Two circuit boards with different hole patterns are stacked in a small drone, and something has to join them. Datum: the stack's axis, z = 0 on the rubber mounts that hold the lower board. Sizes in mm.

Below:
- four M2 screws come up through the mounts at (±18.03, 0) and (0, ±18.03). They end at z = 5.0 when tight and at 4.5 before the rubber is squeezed;
- the lower board's top is at z = -1.4, with parts up to 3 high in its middle.

Above:
- a video board with M2 holes at (±10, ±10), 7 tall with its parts, about 10 g;
- a roof at z = 12.5.

In a crash the video board pulls with 4 N. Cooling air should reach both boards, and the piece must not conduct. We build 3,000 drones a year.

The two patterns fit together well. Joining the four lower screws gives a square turned by 45 degrees, and the upper holes lie 14.1 mm from the centre, only 1.4 mm outside the middle of its sides. An open square frame, slightly larger than that square, therefore meets all eight bosses with straight bars, and the air passes through.

I mould it in nylon, which insulates and takes formed threads. The bars are 1.9 mm wide and 1.5 mm thick, and start at z = 2.2, clear of the lower board's parts. In a crash each carries 1 N at mid-span: 1 x 25.5 / 4 = 6.4 N mm, or roughly 10 MPa.

The corner bosses are 4.2 mm high, so the screws engage their whole length even before the rubber is squeezed. The upper bosses are 2.6 mm high and end at the same level, which leaves 8.3 mm for the video board. Bosses and holes are drafted from the bars' middle, where a two-plate mould parts.

CAD program (CadQuery, mm):

```python
"""Stack adapter."""

from math import cos, hypot, radians, sin
import cadquery as cq


def polar(radius, angle):
    return radius * cos(radians(angle)), radius * sin(radians(angle))


DRAFT = 0.6  # of moulded faces
PILOT = 1.6


def both_sides(*points):
    return [(x, side * y) for x, y in points for side in (1, -1)]


def all_round(*points):
    return [(end * x, y) for x, y in both_sides(*points) for end in (1, -1)]


STACK, VIDEO = 25.5, 20
STACK_HOLES = [polar(hypot(STACK, STACK) / 2, angle) for angle in range(0, 360, 90)]
ADAPTER_H, ADAPTER_BOSS_D, VIDEO_BOSS_H = 4.2, 4.4, 2.6  # the stack screws pass right through the bosses, even before they squeeze
ADAPTER_OUT, ADAPTER_BAR, ADAPTER_BAR_Z, ADAPTER_BAR_T, ADAPTER_CORNER, ADAPTER_ROUND = 29.6, 1.9, 2.2, 1.5, 2.6, 0.4
ADAPTER_PARTING = ADAPTER_BAR_Z + ADAPTER_BAR_T / 2

frame = (
    cq.Sketch()
    .rect(ADAPTER_OUT, ADAPTER_OUT)
    .vertices()
    .fillet(ADAPTER_CORNER)
    .reset()
    .rect(ADAPTER_OUT - 2 * ADAPTER_BAR, ADAPTER_OUT - 2 * ADAPTER_BAR, mode="s")
)
adapter = (
    cq.Workplane("XY", origin=(0, 0, ADAPTER_BAR_Z))
    .placeSketch(frame)
    .extrude(ADAPTER_BAR_T)
    .edges("not |Z")
    .fillet(ADAPTER_ROUND)
    .rotate((0, 0, 0), (0, 0, 1), 45)
)

# The bosses taper away from the parting, and their pilots toward it
for places, height in ((STACK_HOLES, ADAPTER_H), (all_round((VIDEO / 2, VIDEO / 2)), VIDEO_BOSS_H)):
    parting = cq.Workplane("XY", origin=(0, 0, ADAPTER_PARTING)).pushPoints(places)
    for reach in (ADAPTER_H - ADAPTER_PARTING, ADAPTER_H - ADAPTER_PARTING - height):
        adapter = adapter.union(parting.circle(ADAPTER_BOSS_D / 2).extrude(reach, taper=DRAFT, combine=False))
        # A fresh workplane keeps the boss circles out of the pilots
        parting = cq.Workplane("XY", origin=(0, 0, ADAPTER_PARTING)).pushPoints(places)
        adapter = adapter.cut(parting.circle(PILOT / 2).extrude(reach, taper=-DRAFT, combine=False))
        parting = cq.Workplane("XY", origin=(0, 0, ADAPTER_PARTING)).pushPoints(places)

result = adapter
```
